This hub sits on top of a motor-driven shaft and carries a robot's boom. Heights are from the upper bearing's inner ring, on which it stands.

- Shaft: 30.01 mm, ends at 27 mm, with a key 8 mm wide and an M10 thread in its end for a countersunk screw and a 40 × 8 mm washer.
- A shaft seal runs on the hub between 1.5 and 8.5 mm, on a 45 mm track.
- Fixed rubber stops reach up to 14 mm, between 31 and 45 mm from the axis. A 10 mm dowel must hang down among them at 38 mm radius, opposite the boom.
- The boom's clamp block lies on top at 32 mm. It has M10 screws at ±18 mm along the boom and ±31 mm across, and 6 mm dowels at (−30, −12) and (30, 12) mm.

The jet bends the joint with 345 N m, and the drive's clutch slips at 150 N m. No play is allowed. Spray and salt; sixty a year.

Play at the hub would show many times over at the boom's tip, so a sliding fit with a key is not enough. The bore is 29.96 mm, about 0.05 mm smaller than the shaft, and the hub is shrunk on. Heating it by 120 K opens the bore by 0.085 mm. The fit should carry about 180 N m, more than the clutch passes, and the key is a reserve.

The part is turned from 7075-T73 bar, whose threads stand repeated tool changes better than those of 6061. The stronger T6 is the wrong temper here: the shrink fit leaves a lasting hoop tension of about 100 MPa across the bar's grain, and in salt that can crack it. T73 resists such cracking. Hard anodising protects the seal's track.

A 45 mm boss, 16 mm high, runs in the seal and lifts the 92 mm disc 2 mm clear of the stops. The disc is 16 mm thick and threaded right through for the M10 screws. Two of them hold the jet's moment with at most 345 N m / 36 mm / 2 = 4.8 kN each.

A recess on top centres the washer. Its floor lies 1 mm above the shaft's end, so the end screw clamps the hub.

The model, in OpenSCAD:

```openscad
// Swing hub, of 7075-T73 bar: in salt, the shrink fit's tension can crack T6.

$fn = 96;

LEAD = 0.5;                         // lead-in chamfer of seats and spigots
TOP_BEARING = [30, 55, 17];
SWING_SEAL = [45, 55, 7];
HUB_KEY = [8, 7, 22];
SWING_HUB_D = 92;
SWING_HUB_BOSS = 16;
SWING_HUB_H = 32;
HUB_SHRINK = 0.04;
WASHER_D = 40;
STOP_D = 10;
STOP_R = 38;
ROOT_BOLTS = [for (x = [-18, 18], y = [-31, 31]) [x, y]];
ROOT_DOWELS = [[-30, -12], [30, 12]];
eps = 0.01;

bore = (TOP_BEARING[0] - HUB_SHRINK) / 2;
boss = SWING_SEAL[0] / 2;
rim = SWING_HUB_D / 2;
recess = WASHER_D / 2 + 0.05;

// Flat-bottomed holes at points (x, y), from z0 to z1.
module holes(points, d, z0, z1) {
    for (p = points)
        translate([p[0], p[1], z0])
            cylinder(d = d, h = z1 - z0);
}

// The broached way of a DIN 6885 key in a hub.
module keyway(key, d, z0, z1) {
    translate([0, -key[0] / 2, z0])
        cube([d / 2 + 3.3, key[0], z1 - z0]);
}

module turned_hub() {
    rotate_extrude($fn = 192)
        polygon([
            [bore, LEAD], [bore + LEAD, 0],
            [boss - 1, 0], [boss, 1],
            [boss, SWING_HUB_BOSS],
            [rim - LEAD, SWING_HUB_BOSS], [rim, SWING_HUB_BOSS + LEAD],
            [rim, SWING_HUB_H - LEAD], [rim - LEAD, SWING_HUB_H],
            [recess + LEAD, SWING_HUB_H], [recess, SWING_HUB_H - LEAD],
            [recess, SWING_HUB_H - 4],
            [bore, SWING_HUB_H - 4]
        ]);
}

// tool mount: four M10 and two dowels
difference() {
    turned_hub();
    keyway(HUB_KEY, TOP_BEARING[0], -eps, SWING_HUB_H);
    holes(ROOT_BOLTS, 10, SWING_HUB_BOSS - eps, SWING_HUB_H + eps);
    holes(ROOT_DOWELS, 6, SWING_HUB_H - 10, SWING_HUB_H + eps);
    holes([[-STOP_R, 0]], STOP_D, SWING_HUB_BOSS - eps, SWING_HUB_BOSS + 12);
}
```
